Two lengthwise members, left and right, stiffen the floor of a four-wheeled site robot that weighs 880 kg loaded. 400 are needed a year.

Measure from the member's front end and from the underside of the floor plate, which is welded on top.
- It runs 1,112 mm, from the welded front wall to the end of the frame.
- Cross members and lashing eyes are welded to it.
- A 2 mm side panel lies on its outer face, held by M5 screws at 76, 396, 716 and 1,036 mm, 44 mm down.
- A 190 g scanner with an M8 stud hangs centred beneath it, 30 mm from the front end, 80 to 120 mm below the floor plate.
- Load: take half the robot's weight, 4.3 kN, midway between axles 600 mm apart.
- Wet, dusty sites.

The member needs height for stiffness, flat faces for welding and walls thick enough to tap. S235 box section, 100 x 40 x 5 mm, gives all three and only has to be sawn, drilled and tapped.

The load bends it with 4,300 × 600 / 4 = 645,000 N·mm. With its rounded corners the section modulus is 28,200 mm³, so the stress is 23 MPa and the sag about 0.07 mm. A 40 x 40 x 5 tube would also hold, at 99 MPa, but would sag eleven times as far, and the floor plate with it.

The 5 mm wall gives an M5 screw six turns of thread, so the panel needs no nuts inside a closed tube. The panel holes are symmetrical about the middle, and there is an M8 hole 30 mm from each end. One rail therefore serves both sides, turned end for end, and one M8 hole stays unused. The frame is powder coated after welding.

CAD program (CadQuery, mm):

```python
"""Side rail, as it lies on the left. The origin is its centre: the front end is at x = -556, the floor plate's underside at z = 50, and the outer face at y = -20."""

import cadquery as cq

LENGTH = 1120
SHEET = 2
TUBE_SIDE, TUBE_WALL, TUBE_R = 40, 5, 7.5
FRAME_END = LENGTH - SHEET
RAIL_Z, RAIL_HIGH, RAIL_SCREW_Z = 320, 100, 376
RAIL_SCREWS = (-480, -160, 160, 480)
WALL_T = 6
FRAME_MID = (WALL_T + FRAME_END) / 2
SCANNER_X = 36


def box_tube(wide, high, length):
    """A rounded box tube along x, centred on the origin."""
    outer = cq.Workplane("XY").box(length, wide, high).edges("|X").fillet(TUBE_R)
    inner = (
        cq.Workplane("XY")
        .box(length, wide - 2 * TUBE_WALL, high - 2 * TUBE_WALL)
        .edges("|X")
        .fillet(TUBE_R - TUBE_WALL)
    )
    return outer.cut(inner)


screw_holes = (
    cq.Workplane("XZ")
    .pushPoints([(x, RAIL_SCREW_Z - RAIL_Z - RAIL_HIGH / 2) for x in RAIL_SCREWS])
    .circle(5 / 2)
    .extrude(TUBE_SIDE / 2)
)
scanner_holes = (
    cq.Workplane("XY")
    .pushPoints([(SCANNER_X - FRAME_MID, 0), (FRAME_MID - SCANNER_X, 0)])
    .circle(8 / 2)
    .extrude(-RAIL_HIGH / 2)
)

result = (
    box_tube(TUBE_SIDE, RAIL_HIGH, FRAME_END - WALL_T)
    .cut(screw_holes)
    .cut(scanner_holes)
)
```
